Two a year: a cross beam that holds both rear wheels and their motors on a small rink robot. The origin is the robot's middle above the rear axle, x forward, y left, in mm.

Two rails rest on its top, y ±148 to ±188, and the bodywork's inside is at y ±192. The axle line is 33.5 below that top. Hanging underneath are:
- two bearing blocks, 40 wide along x, on M4 screws at (±15,±182), each located by two 3 mm dowels at (±6,±182);
- two motor brackets, 44 wide along x, on M4 screws at (±16.5,±156).

Each wheel can push up with 100 N at y ±223.5. The shaft couplings accept 3 degrees out of line. It works wet, near freezing. A drain plug hangs down behind x -41.

What matters here is stiffness. A wheel's 100 N acts 41.5 mm outside the middle of its bearing block, so the beam bends with 4.2 N m along its whole middle. A flat 50 x 2 strip would let the wheels splay by nearly 20 degrees. A 50 x 20 x 2 channel has some 6,200 mm⁴ and tilts about 0.1 degree, far inside what the couplings accept.

I lay the channel open downward. Its 46 mm inside width takes the 44 mm brackets and the 40 mm blocks between its flanges, and its flat back seats under the rails. It is 376 long, ending level with the rails' outer faces.

Stock 6063-T6 channel, sawn and drilled in a jig, is all it needs. The dowel holes are 3.1, free for the pins; the screws have 4.5.

The model, in FreeCAD:

```python
"""Axle beam. A channel across the robot, open downward; it carries both rear bearing blocks and both motors."""

import FreeCAD as App
import Part
from FreeCAD import Vector

REAR_HUB_Y = 210
SIDES = (-1, 1)  # right, left
CLEAR = {2: 2.4, 2.5: 2.9, 3: 3.4, 4: 4.5, 6: 6.6}  # holes for screws
RAIL_Y = 188
BEAM = (50, 20, 2)
FRAME_BOLT_Y = (156, 181)
BEARING_FLANGE = (25, 1.5)
BLOCK_T = 15
BLOCK_PITCH = 30
DOWEL = (3, 8)
DOWEL_PITCH = 12
DOWEL_HOLE = DOWEL[0] + 0.1
REAR_COLLAR_L = 19
BEARING_SPAN = BLOCK_T + 2 * BEARING_FLANGE[1]
REAR_BLOCK_Y = REAR_HUB_Y - REAR_COLLAR_L - BEARING_SPAN / 2
MOUNT_PITCH = 33


BLOCK_BOLTS = [(j * BLOCK_PITCH / 2, REAR_BLOCK_Y) for j in SIDES]
DOWELS = [(j * DOWEL_PITCH / 2, REAR_BLOCK_Y) for j in SIDES]
MOUNT_BOLTS = [(j * MOUNT_PITCH / 2, FRAME_BOLT_Y[0]) for j in SIDES]


def both(points):
    return [(x, s * y) for s in SIDES for x, y in points]


BEAM_HOLES = [(x, y, CLEAR[4]) for x, y in both(BLOCK_BOLTS + MOUNT_BOLTS)] + [(x, y, DOWEL_HOLE) for x, y in both(DOWELS)]

width, depth, wall = BEAM
beam = Part.makeBox(width, 2 * RAIL_Y, depth, Vector(-width / 2, -RAIL_Y, -depth))
channel = Part.makeBox(width - 2 * wall, 2 * RAIL_Y, depth - wall, Vector(-width / 2 + wall, -RAIL_Y, -depth))
beam = beam.cut(channel)
for x, y, d in BEAM_HOLES:
    beam = beam.cut(Part.makeCylinder(d / 2, 2 * wall, Vector(x, y, -2 * wall)))

result = beam
Part.show(result)
```
